This is the left wall of a wardrobe drawer that runs on ball runners. y is from its front end, z from its lower edge.

- The drawer's front carries a cam bolt at z 76 and a dowel at z 44. The cam is centred 34 mm in.
- An 18 mm back butts against the inner face at the rear end, with screws at z 41 and 81.
- A 4 mm bottom has its underside at z 18 and needs 7.5 mm of support.
- The runner's inner member, 28 mm high, lies on the outer face, centred at z 51, with 3.5 by 14 mm screws at y 62, 230 and 398. The gap for the runner is 13 mm, so nothing else may project there.
- The wardrobe's back is at y 508.
- This side carries 105 N. Its top edge is touched and seen.
- Three per wardrobe, 1,800 a year.

Three joints and a runner share a board only 100 mm high, so I place the features around the runner. The cam pocket goes on the outer face, where the runner gap hides it. Its lower edge is at z 68.5, and the runner member ends at z 65. The cam sits flush, as do the countersunk screws into the back.

The board is 18 mm MDF, 460 mm long, which leaves 48 mm behind the drawer. It is cut 99 mm high, and a 1 mm band finishes the top edge.

A groove 4.4 mm wide and 8 mm deep runs the full length of the inner face for the bottom, with 10 mm of board left behind it. The runner's pilot holes are 13 mm deep. They are well above the groove and do not break through, so the inside stays smooth.

The router does the faces and the horizontal borer the front end.

The part in CadQuery (millimetres):

```python
"""Left drawer side.

x = 0 is the middle of the drawer's width, y = 0 is half the side's length (its front end is at y = -230),
and z = 0 is the lower edge of the drawer's front, 4 mm below the side's own.
"""

import cadquery as cq

T = 18
BAND_T = 1                      # ABS edge band on each edge that shows; the board is cut short by so much
DEPTH = 556
FRONT = -DEPTH / 2
CAM_D, CAM_DEPTH, CAM_EDGE, BORE_D = 15, 13.5, 34, 8
DOWEL_D = 8
END_DEPTH = 21
SCREW_D = 4
CLEAR_D = 4.5
SMALL_PILOT = 2.5
SMALL_DEPTH = 13
FRONT_W = 840
DRAWER_Y = FRONT + 30
RUNNER_SPACE = 13                                   # the runner takes up 12.7 to 13.2
RUNNER_Z, RUNNER_YS = 55, (-168, 0, 168)            # above a front's lower edge; screws
BOX_W = FRONT_W - 2 * (T + RUNNER_SPACE)
BOX_L, BOX_H, BOX_Z = -2 * (DRAWER_Y + T), 100, 4
BOX_ROWS, BOX_SCREW_ZS = (80, 48), (45, 85)         # cam and dowel; screws in the back
GROOVE_W = 4.4
GROOVE_DEPTH = 8
GROOVE_Z = BOX_Z + T

outer, inner = -BOX_W / 2, -(BOX_W / 2 - T)
cam_z, dowel_z = BOX_ROWS

part = cq.Workplane(origin=(outer, -BOX_L / 2, BOX_Z)).box(T, BOX_L, BOX_H - BAND_T, centered=False)
groove = cq.Workplane(origin=(inner - GROOVE_DEPTH, -BOX_L / 2, GROOVE_Z)).box(
    GROOVE_DEPTH, BOX_L, GROOVE_W, centered=False
)
part = part.cut(groove)

# front end: cam bore and dowel
front_end = cq.Workplane("XZ", origin=((outer + inner) / 2, -BOX_L / 2, 0))
part = (
    part.copyWorkplane(front_end)
    .pushPoints([(0, cam_z)])
    .hole(BORE_D, CAM_EDGE)
    .pushPoints([(0, dowel_z)])
    .hole(DOWEL_D, END_DEPTH)
)

# outer face, points as (z, y): cam, screws into the back, runner screws
outer_face = cq.Workplane("ZY", origin=(outer, 0, 0))
part = (
    part.copyWorkplane(outer_face)
    .pushPoints([(cam_z, -BOX_L / 2 + CAM_EDGE)])
    .hole(CAM_D, CAM_DEPTH)
    .pushPoints([(z, (BOX_L - T) / 2) for z in BOX_SCREW_ZS])
    .cskHole(CLEAR_D, 2 * SCREW_D, 90)
    .pushPoints([(RUNNER_Z, y) for y in RUNNER_YS])
    .hole(SMALL_PILOT, SMALL_DEPTH)
)

result = part
```
